Please design the lid of a sewer robot's sealed hull, 150 a year, for 10 m of water. Datum: the hull's rim, on the centreline over the middle axle, y rearward, z up.

The hull is 108 wide. Its rim runs from y -189 to 268, with an O-ring round an 80-wide opening. Ahead of the rim the hull's nose stands up to z 16, its upper edges sloping down at 30° from x ±31. Threads at x ±49: M4 at y -183 to -15 every 42, M5 at y 43, 105, 195 and 258. The M5 screws also clamp a flat lift base at z 6, from y 34.5 back. Its drive hangs through, 46 wide, with leads, from y 55 to 250.

A flat hatch, 54 wide, sits at z 16 from y -150 to 26, on M3 screws at x ±22.5, y -145 to 21 every 41.5. Plugs are reached through it. Board parts below rise to z 6 within x ±33.

A lifting bail turns on 8 mm shoulder screws with M6 ends at y -37, z 11, and pulls 280 N on each at x ±65.

The lid joins three sealed faces at three heights, so I mill it from 6061-T6 plate and black anodise it. The rear is a 6 mm plate with a 47 mm wide well for the lift's drive. The front rises to z 16.

Underneath, a pocket to z 7 clears the board and leaves a 9 mm roof. The hatch's M3 holes run 7 deep, so they stay blind. Hatch and lift base are flat, so both O-ring grooves are cut here. The 32 x 158 opening leaves room for groove and screws under the hatch.

The upper edges slope at 30°, which leaves too little metal at the bail's pivot, so an ear stands there on each side. An 8 mm seat, 6.5 deep, takes each screw's shoulder. The bail's 280 N acts 11 outside the face: 3.1 N m, or 61 MPa in the shoulder. On the M6 root it would be about 290 MPa.

The model, in CadQuery:

```python
"""Deck, the hull's lid. The origin is on the middle axle, 36 below the hull's rim, so z here is 36 more than from the rim."""

import math
import cadquery as cq

HALF = 54
SPLIT = 36
TOP = 52
TOP_HALF = 31
SLOPE = 30
SHOULDER = TOP - (HALF - TOP_HALF) * math.tan(math.radians(SLOPE))
NOSE = -205
NOSE_L = 16
TAIL = 268
BAY_FRONT = -176
BAY_REAR = 254
RELIEF_HALF = 34
BAY_R = 9
DECK_SCREW_X, DECK_SEAT = 49, 39.5
DECK_SCREWS = [(s * DECK_SCREW_X, y) for s in (-1, 1) for y in range(-183, 0, 42)]
BASE_SCREWS = [(s * DECK_SCREW_X, y) for s in (-1, 1) for y in (43, 105, 195, 258)]
ROOF_END = 34
DECK_TOP = 42
HATCH_FRONT = -150
HATCH_REAR = 26
DECK_ROOF = 43
HATCHWAY_HALF = 16
HATCH_RIM = 9
HATCH_SCREWS = [(s * 22.5, HATCH_FRONT + 5 + k * 41.5) for s in (-1, 1) for k in range(5)]
BAIL_Z = 47
EAR_L = 20
EAR_TOP = 56
BAIL_Y = -37
BAIL_SUNK = 6.5
WELL_HALF = 23.5
WELL_FRONT = 52
PIVOT_D = 8
PITCH = {2: 0.4, 2.5: 0.45, 3: 0.5, 4: 0.7, 5: 0.8, 6: 1, 8: 1.25}
CLEAR = {2: 2.4, 2.5: 2.9, 3: 3.4, 4: 4.5, 5: 5.5, 6: 6.6}
GROOVE = {1: (1.4, 0.75), 1.5: (2.2, 1.15), 2: (2.7, 1.5)}  # O-ring cord: width and depth of its groove


def level(z):
    """Sketch plane (x, y); it extrudes upward."""
    return cq.Workplane("XY", origin=(0, 0, z))


def oblong(u0, u1, v0, v1, r):
    return (
        cq.Sketch()
        .push([((u0 + u1) / 2, (v0 + v1) / 2)])
        .rect(u1 - u0, v1 - v0)
        .reset()
        .vertices()
        .fillet(r)
    )


def hatchway(more=0):
    return oblong(-HATCHWAY_HALF - more, HATCHWAY_HALF + more, HATCH_FRONT + HATCH_RIM - more, HATCH_REAR - HATCH_RIM + more, BAY_R + more)


def well(more=0):
    return oblong(-WELL_HALF - more, WELL_HALF + more, WELL_FRONT - more, BAY_REAR + more, 6 + more)


def seal_groove(z, room, more, cord):
    """The room of an O-ring's groove under z, its centre line that much outside the opening."""
    width, depth = GROOVE[cord]
    floor = level(z - depth)
    inner = floor.placeSketch(room(more - width / 2)).extrude(depth)
    return floor.placeSketch(room(more + width / 2)).extrude(depth).cut(inner)


start = NOSE + NOSE_L + 0.3
deck = (
    cq.Workplane("XZ", origin=(0, ROOF_END, 0))
    .polyline([(HALF, SPLIT), (HALF, SHOULDER), (TOP_HALF, TOP), (-TOP_HALF, TOP), (-HALF, SHOULDER), (-HALF, SPLIT)])
    .close()
    .extrude(ROOF_END - start)
)
deck = deck.union(
    level(SPLIT)
    .center(0, (ROOF_END + TAIL) / 2)
    .rect(2 * HALF, TAIL - ROOF_END)
    .extrude(DECK_TOP - SPLIT)
)
# the bail's ears
deck = deck.union(
    level(SPLIT)
    .pushPoints([(s * (TOP_HALF + HALF) / 2, BAIL_Y) for s in (1, -1)])
    .rect(HALF - TOP_HALF, EAR_L)
    .extrude(EAR_TOP - SPLIT)
)

# room over the drive board, the way in to its plugs, and the well of the lift's drive
relief = oblong(-RELIEF_HALF, RELIEF_HALF, BAY_FRONT, ROOF_END - 5, BAY_R)
deck = (
    deck.cut(level(SPLIT).placeSketch(relief).extrude(DECK_ROOF - SPLIT))
    .cut(level(SPLIT).placeSketch(hatchway()).extrude(TOP - SPLIT))
    .cut(seal_groove(TOP, hatchway, 2.3, 1.5))
    .cut(level(SPLIT).placeSketch(well()).extrude(DECK_TOP - SPLIT))
    .cut(seal_groove(DECK_TOP, well, 3.2, 2))
)

# blind threads, with the core hole running on under them
deck = (
    deck.copyWorkplane(level(TOP))
    .pushPoints(HATCH_SCREWS)
    .cboreHole(3 - PITCH[3], 3, 6, 6 + 2 * PITCH[3])
)
deck = (
    deck.copyWorkplane(level(TOP))
    .pushPoints(DECK_SCREWS)
    .cboreHole(CLEAR[4], 8, TOP - DECK_SEAT, TOP - SPLIT)
)
deck = (
    deck.copyWorkplane(level(DECK_TOP))
    .pushPoints(BASE_SCREWS)
    .hole(CLEAR[5], DECK_TOP - SPLIT)
)

# the screw's shoulder takes the bending
sunk = HALF - BAIL_SUNK
thread_end = sunk - 12.5
core_end = thread_end - 2 * PITCH[6]
core_r = (6 - PITCH[6]) / 2
pivot = (
    cq.Workplane("XY", origin=(0, BAIL_Y, BAIL_Z))
    .polyline([
        (HALF, 0),
        (HALF, PIVOT_D / 2 + 0.3),
        (HALF - 0.3, PIVOT_D / 2),
        (sunk, PIVOT_D / 2),
        (sunk, 3),
        (thread_end, 3),
        (thread_end, core_r),
        (core_end, core_r),
        (core_end, 0),
    ])
    .close()
    .revolve(360, (0, 0, 0), (1, 0, 0))
)
deck = deck.cut(pivot).cut(pivot.mirror("YZ"))

result = deck
```
